A prosthetic foot without an ankle joint needs a spring that carries the wearer from the shank to the ball of the foot and gives at each step. Positions are from the floor under the shank, x forward. At the top it is held against an adapter's flat rear face at x -12, 35 mm wide, from z 82 to a shoulder at z 122, with two M8 threads at z 111, y ±8. In front it lies on a heel spring's flat top at z 15, joined by two M6 screws at x 86 and 100. Push-off brings 1,944 N upward at x 113. The foot cover leaves about 55 mm of width. The foot gets wet, works from -5 to 45 °C and takes millions of steps; 1,500 a year.

The spring must bend far, often, and weigh little. Glass fibre in epoxy allows more strain than steel at a quarter of its density. The blank is the corner of a wound box tube, so the fibres follow the bend; milling then cuts the outline, the taper and the holes.

The leaf drops behind the adapter, turns forward on a 48 mm inner radius and runs flat to x 114. It is 42 mm wide and 12 thick at the bend, where push-off gives 1,944 x 131/(42 x 12²/6) = 253 MPa, or about 275 on the inside of the curve. Toward the toe the moment falls, so it thins to 8 mm: 1,944 x 36/(42 x 8²/6) = 156 MPa at x 77. The thinner front bends along with the rest.

The 8.4 mm bolt holes lie well above the adapter's lower edge, where the bending peaks. I assume 350 MPa for a long life; a cycle test has to prove it.

The front screw holes lie where the leaf still bends, and they set its width there. If it narrowed to 30 mm, the 6.4 mm hole at x 86 would leave 23.6 mm: 1,944 x 27/(23.6 x 8²/6) = 209 MPa, and about twice that at the hole's edge, over 400 against 350. So the leaf stays 42 mm wide to its front end, for which the cover has room: 1,944 x 27/(35.6 x 8²/6) = 138 MPa, or about 280 at the edge. The heel spring is only 32 mm wide at the front, so the leaf stands out 5 mm on each side. I ask the cover's designer to widen the opening of the knitted sock, drawn round both springs, from 32 to 42 mm there.

The part in CadQuery (millimetres):

```python
"""Toe spring."""

import cadquery as cq

SIDES = (-1, 1)
ANKLE_Z = 124  # the adapter's own zero, from the floor
ANKLE_STEP = -2
BLADE_W, BLADE_T, BLADE_X, BLADE_R, BLADE_TOP = 42, 12, -12, 48, ANKLE_Z + ANKLE_STEP
TOE_SEAT_X, TOE_SEAT_T = 77, 8  # both springs thin toward this place, and are screwed together ahead of it
SOLE_Z = 5
SOCK_T = 1
HEEL_T = 9
HEEL_TOP = SOLE_Z + SOCK_T + HEEL_T
BLADE_CURL_Z = HEEL_TOP + BLADE_T + BLADE_R
BLADE_SHANK = [(BLADE_TOP, 16, 5), (88, BLADE_W / 2, 30)]  # z, half width, radius
BLADE_TOE = (114, BLADE_W / 2, 8)  # x, half width, radius; the screw holes need the full width
BOLT_Z = 111
BOLT_Y = 8
BOLT_CLEAR = 8.4
TOE_SCREW_XS = (86, 100)
TOE_CLEAR = 6.4


def both_sides(half):
    """The corners of an outline that is symmetric about its first axis."""
    return [(u, -v) for u, v in half] + half[::-1]


def blade_view():
    """The room inside the toe spring's outline from behind."""
    (top_z, top_y, top_r), (side_z, side_y, side_r) = BLADE_SHANK
    return (
        cq.Workplane("ZY")
        .polyline(both_sides([(top_z, top_y), (side_z, side_y), (0, BLADE_W / 2)]))
        .close()
        .extrude(BLADE_TOP, both=True)
        .edges("|X").edges(">>Z[-2]").fillet(side_r)
        .edges("|X").edges(">Z").fillet(top_r)
    )


toe_x, _, toe_r = BLADE_TOE
curl_x = BLADE_X + BLADE_R

blade = (
    cq.Workplane("XZ")
    .moveTo(BLADE_X, BLADE_TOP)
    .lineTo(BLADE_X, BLADE_CURL_Z)
    .tangentArcPoint((curl_x, HEEL_TOP + BLADE_T), relative=False)
    .lineTo(TOE_SEAT_X, HEEL_TOP + TOE_SEAT_T)
    .lineTo(toe_x, HEEL_TOP + TOE_SEAT_T)
    .lineTo(toe_x, HEEL_TOP)
    .lineTo(curl_x, HEEL_TOP)
    .tangentArcPoint((BLADE_X - BLADE_T, BLADE_CURL_Z), relative=False)
    .lineTo(BLADE_X - BLADE_T, BLADE_TOP)
    .close()
    .extrude(BLADE_W / 2, both=True)
    .edges("|Z and >X").fillet(toe_r)
    .intersect(blade_view())
)

bolt_holes = (
    cq.Workplane("YZ", origin=(BLADE_X - BLADE_T, 0, BOLT_Z))
    .pushPoints([(s * BOLT_Y, 0) for s in SIDES])
    .circle(BOLT_CLEAR / 2)
    .extrude(BLADE_T + 3)
)
toe_holes = (
    cq.Workplane("XY", origin=(0, 0, HEEL_TOP))
    .pushPoints([(x, 0) for x in TOE_SCREW_XS])
    .circle(TOE_CLEAR / 2)
    .extrude(BLADE_T + 3)
)

result = blade.cut(bolt_holes).cut(toe_holes)
```
